A safety scanner on a test vehicle has to be levelled by hand, in roll and in pitch, and then stay put. This is the moving piece between the scanner and a fixed plate. Datum: the centre of its back face, in mm.

- Fixed plate: an 8 mm pin stands 6 out at the centre. M5 threads lie at ±81 across, ±34 up.
- Roll: 3 degrees each way about the pin, with stops.
- Scanner: two ears with slots, centred at ±78 across and 14 below centre. Their back faces are curved to a 69 radius about the pitch axis, and M6 bolts clamp them from the front. The scanner's own back is flat, 140 wide, also 69 from that axis, and rises 61 above it.
- Pitch: 3 degrees each way; the ears' slots stop it.
- Load: a 500 N bump straight back, level with the datum.
- Quantity: one.

Both adjustments are made with curved faces and slots, so that no loose shims are needed.

For roll, four arc slots 5.5 mm wide run about the pin at a radius of 87.8 mm. Their ends meet the M5 screws at exactly 3 degrees. The cradle turns on the pin with a reamed 8.02 mm hole.

For pitch, two raised seats are hollowed to the ears' 69 mm radius, with an M6 thread through each. At the bolts they stand 7 mm proud of the 6 mm plate. Tilted 3 degrees, the scanner's flat back comes 3 mm nearer, which leaves 4.

The bump acts 14 mm above the pitch axis, giving 7 N m. At 69 mm that takes 101 N of friction, or about 680 N of clamping at a coefficient of 0.15. Two M6 give far more.

The cradle is milled from 6061-T6, with the hollows swept by a ball mill, and anodised black. The pin's hole is plugged for the anodising: the layer would narrow it by 0.01 to 0.02 mm, and it could bind on the pin.

The model, in build123d:

```python
"""Scanner cradle. The seats are hollowed about the pitch axis, 82 in front of the back face and 14 below its centre."""

import math
from build123d import *

MOUNT_R = 8
LEVEL = 3  # degrees each way, in roll and in pitch
CRADLE_W, CRADLE_H, CRADLE_T = 180, 88, 6
CRADLE_SCREW = (81, 34)  # from the mount's middle
PIVOT_SLIP = 8.02
PIVOT_MOUTH = 9
SCANNER_BOLT = (78, -14)
BOSS_X, BOSS_Y, BOSS_H, BOSS_SEAT = (71, CRADLE_W / 2), (-23, 4), 16, 13  # BOSS_SEAT: its height at the bolt
SCANNER_BACK = 69
CLEAR = {3: 3.4, 4: 4.5, 5: 5.5, 6: 6.6, 8: 9}
X = Vector(1, 0, 0)
Z = Vector(0, 0, 1)
UP = (Align.CENTER, Align.CENTER, Align.MIN)
CUT = Mode.SUBTRACT


def four(across, along, x=0, y=0):
    return [(x + i * across / 2, y + j * along / 2) for i in (-1, 1) for j in (-1, 1)]


CRADLE_SCREWS = four(2 * CRADLE_SCREW[0], 2 * CRADLE_SCREW[1])
SCANNER_BOLTS = [(s * SCANNER_BOLT[0], SCANNER_BOLT[1]) for s in (-1, 1)]


def facing(point, way):
    """A place whose z points along way."""
    return Location(Plane(point, z_dir=way))


def block(x, y, z, mode=Mode.ADD):
    """A box between two x, two y and two z."""
    with Locations((min(x), min(y), min(z))):
        Box(abs(x[1] - x[0]), abs(y[1] - y[0]), abs(z[1] - z[0]), align=Align.MIN, mode=mode)


def rod(d, start, way, length, mode=Mode.ADD):
    with Locations(facing(start, way)):
        Cylinder(d / 2, length, align=UP, mode=mode)


def holes(points, d):
    with Locations(*points):
        Hole(d / 2)


def cradle_outline():
    """The four screws run in arcs about the dowel, whose ends stop the roll."""
    radius = math.hypot(*CRADLE_SCREW)
    swing = LEVEL - math.degrees((CLEAR[5] - 5) / 2 / radius)
    with BuildSketch() as outline:
        RectangleRounded(CRADLE_W, CRADLE_H, MOUNT_R)
        for x, y in CRADLE_SCREWS:
            with BuildLine(mode=Mode.PRIVATE):
                arc = CenterArc((0, 0), radius, math.degrees(math.atan2(y, x)) - swing, 2 * swing)
            SlotArc(arc, CLEAR[5], mode=CUT)
    return outline.sketch


with BuildPart() as cradle:
    extrude(cradle_outline(), CRADLE_T)
    for s in (-1, 1):
        block([s * x for x in BOSS_X], BOSS_Y, (0, BOSS_H))
    rod(2 * SCANNER_BACK, (-CRADLE_W / 2, SCANNER_BOLT[1], BOSS_SEAT + SCANNER_BACK), X, CRADLE_W, CUT)
    holes(SCANNER_BOLTS, 6)
    with Locations(facing((0, 0, 0), -Z)):
        CounterSinkHole(PIVOT_SLIP / 2, PIVOT_MOUTH / 2, counter_sink_angle=90)

result = cradle.part
```
